- Guides a small camera carriage that swings about an upright axis, so that the picture stays still while the robot's nose wags.
- Datum: the swing axis, x forward; z 0 is the floor of the carriage's groove.
- Carriage: acetal, about 20 g with its camera. The groove is 8.5 mm wide on a mean radius of 16.2 mm and 3.0 mm deep, closed on top by a nylon pad.
- Swing ±20.5 degrees, three times a second, without grease. At the groove's height the carriage's corners reach y ±17.8; above z 4 they reach further out.
- Fixing: two pads on the housing's front wall, facing back at x 23.5. Each takes two 2.2 mm screws, at y ±26.5, z -9 and -3.5, driven from behind.
- Dry, up to about 55 °C.
- 120 a year.

The carriage must run freely without grease, yet not rattle in the picture. The rail is 8.4 mm wide and 2.9 mm thick, which leaves 0.1 mm of play each way in the groove. Holding that on a curve calls for milling, and anodised aluminium gives the acetal a hard, dry track.

The carriage wraps the rail from below and above, so the rail can be held only at its ends. From each end of the arc an arm runs forward at y 23.8 to 29.2, about 6 mm clear of the swinging corners. Each arm ends in a foot 2.5 mm thick that turns down to z -11.7 and takes both screws in 2.4 mm holes.

Arc, arms and feet are one piece, so the curve can't shift against its fixings. Round notches where the arc meets the arms leave room for the cutter.

The model, in build123d:

```python
"""Curved rail. Here the swing axis stands at x = 48, and the floor of the carriage's groove lies at z = 57."""

import math
from functools import cache
from build123d import *

YAW_X = 48
RAIL_R = 16.2
RAIL_W = 8.4
RAIL_PLAY = 0.1
RAIL_Z = (57, 60 - RAIL_PLAY)
RAIL_SCREWS, RAIL_SEAT, RAIL_ARM, RAIL_NOTCH, RAIL_FOOT = [(26.5, 48), (26.5, 53.5)], 71.5, (23.8, 29.2), 2.6, (2.5, 45.3)
ADD = Mode.ADD
CUT = Mode.SUBTRACT
FAR = 200


def outline(points, radius=0):
    """A polygon with round corners; a corner's third number is its own radius."""
    edges, ends = [], []
    for a, b, c in zip([points[-1], *points], points, [*points[1:], points[0]]):
        r, corner = b[2] if len(b) > 2 else radius, Vector(*b[:2])
        u, v = (Vector(*a[:2]) - corner).normalized(), (Vector(*c[:2]) - corner).normalized()
        half = math.radians(u.get_angle(v)) / 2
        ends.append((corner + u * (r / math.tan(half)), corner + v * (r / math.tan(half))))
        if r:
            edges.append(Edge.make_three_point_arc(ends[-1][0], corner + (u + v).normalized() * (r / math.sin(half) - r), ends[-1][1]))
    edges += [Edge.make_line(a[1], b[0]) for a, b in zip(ends, [*ends[1:], ends[0]]) if (a[1] - b[0]).length > 1e-6]
    return Face(Wire(edges))


def oblong(u, v, w, h, r=0):
    return outline([(u - w / 2, v - h / 2), (u + w / 2, v - h / 2), (u + w / 2, v + h / 2), (u - w / 2, v + h / 2)], r)


def both(half):
    """The points and their mirror images across the first coordinate."""
    return [*half, *((-p[0], *p[1:]) for p in reversed(half))]


def polar(r, angle):
    return r * math.cos(math.radians(angle)), r * math.sin(math.radians(angle))


def sheet_at(axis, where):
    """The sketch plane across an axis: (y, z) across X, (x, z) across Y, (x, y) across Z."""
    return {"X": Plane.YZ.offset(where), "Y": Plane.XZ.offset(-where), "Z": Plane.XY.offset(where)}[axis]


WAY = {"X": Vector(1, 0, 0), "Y": Vector(0, 1, 0), "Z": Vector(0, 0, 1)}


def prism(faces, axis, start, end, mode=ADD):
    """Extrudes one sketch or several from start to end along an axis."""
    faces = faces if isinstance(faces, list) else [faces]
    add([Solid.extrude(sheet_at(axis, start) * face, WAY[axis] * (end - start)) for face in faces], mode=mode)


def rounds(places, d, axis, start, end, mode=ADD):
    """A boss at each place."""
    prism([Face(Wire.make_circle(d / 2, Plane((u, v, 0)))) for u, v in places], axis, start, end, mode)


def holes(places, d, axis, start, end):
    rounds(places, d, axis, start, end, CUT)


def rail_plan():
    """The arc about the yaw axis, and an arm forward from each of its ends."""
    (inner, outer), near, far, tip = RAIL_ARM, RAIL_R - RAIL_W / 2, RAIL_R + RAIL_W / 2, RAIL_SEAT - YAW_X
    turn = math.degrees(math.asin((inner - RAIL_NOTCH) / (far + RAIL_NOTCH)))
    x, y = polar(far + RAIL_NOTCH, turn)
    with BuildSketch() as plan:
        with BuildLine():
            ThreePointArc(polar(far, turn), (x - RAIL_NOTCH, y), (x, inner))
            Polyline((x, inner), (tip, inner), (tip, outer), (0, outer), (0, near))
            mirror(about=Plane.XZ)
            ThreePointArc(polar(far, turn), (far, 0), polar(far, -turn))
            ThreePointArc((0, near), (near, 0), (0, -near))
        make_face()
    return plan.face().moved(Pos(YAW_X, 0))


@cache
def make_curved_rail():
    thick, low = RAIL_FOOT
    with BuildPart() as rail:
        prism(rail_plan(), "Z", low, RAIL_Z[1])
        prism(oblong(0, 0, 2 * (RAIL_SEAT - thick), FAR), "Z", 0, RAIL_Z[0], CUT)
        holes(both(RAIL_SCREWS), 2.4, "X", RAIL_SEAT - thick, RAIL_SEAT)
    return rail.part


result = make_curved_rail()
```
